A small roller catches the latch cam of an oven's door. This pin is its axle, and stands upright on a steel stud that projects from the cabinet.
- Stud: 11 mm square, with a reamed 4 mm hole straight down through it. Its top face is the datum.
- Roller: brass, 11 mm wide and 7.5 mm high, with a 5 mm bore. It must turn freely just above the datum and can't be allowed to lift off.
- The cam presses on the roller's side with at most 145 N, each time the door is latched.
- The latch's hub swings past 12 mm above the datum.
- The pin must stay put without any tool or care by the user, yet be replaceable in a workshop.
- Room air, wiped with alcohol.
- One an oven, 2,000 a year.

The pin has three steps. The shank, 4.03 mm thick and 9 mm long, is pressed into the 4 mm hole, and its grip is the only fastening. A lead at its tip starts it straight.

The journal is 4.95 mm thick, so the roller has 0.05 mm of play. Being wider than the hole, it stops on the stud's top and sets the depth. It is 7.7 mm long for a roller of 7.5, so pressing the pin home can't clamp the roller.

A head of 8 mm keeps the roller on. It is only 1.5 mm thick: the pin then ends 9.2 mm above the stud, 2.8 mm under the latch's hub.

The load bends the pin most where it enters the stud: 145 N × 3.8 mm / 6.4 mm³ = 86 MPa, which 303 stainless steel bears with a margin of about two. Shank and journal are turned in one chucking, so the roller runs true to the hole.

CAD program (OpenSCAD, mm):

```openscad
// Roller pin.

$fn = 96;

EDGE = 0.5;
ROLLER_H = 7.5;
ROLLER_HEAD = 8;
ROLLER_BORE = 5;
ROLLER_SEAT = 4;
ROLLER_SHANK = 9;

shank = ROLLER_SEAT / 2 + 0.015;
journal = ROLLER_BORE / 2 - 0.025;
head = ROLLER_HEAD / 2;
neck = ROLLER_H + 0.2;

// Solid of revolution about z from [radius, z] corners.
module turned(profile) {
    rotate_extrude()
        polygon(profile);
}

turned([
    [0, -ROLLER_SHANK],
    [shank - 0.3, -ROLLER_SHANK],
    [shank, 0.6 - ROLLER_SHANK],
    [shank, 0],
    [journal, 0],
    [journal, neck],
    [head, neck],
    [head, neck + 1],
    [head - EDGE, neck + 1 + EDGE],
    [0, neck + 1 + EDGE]
]);
```
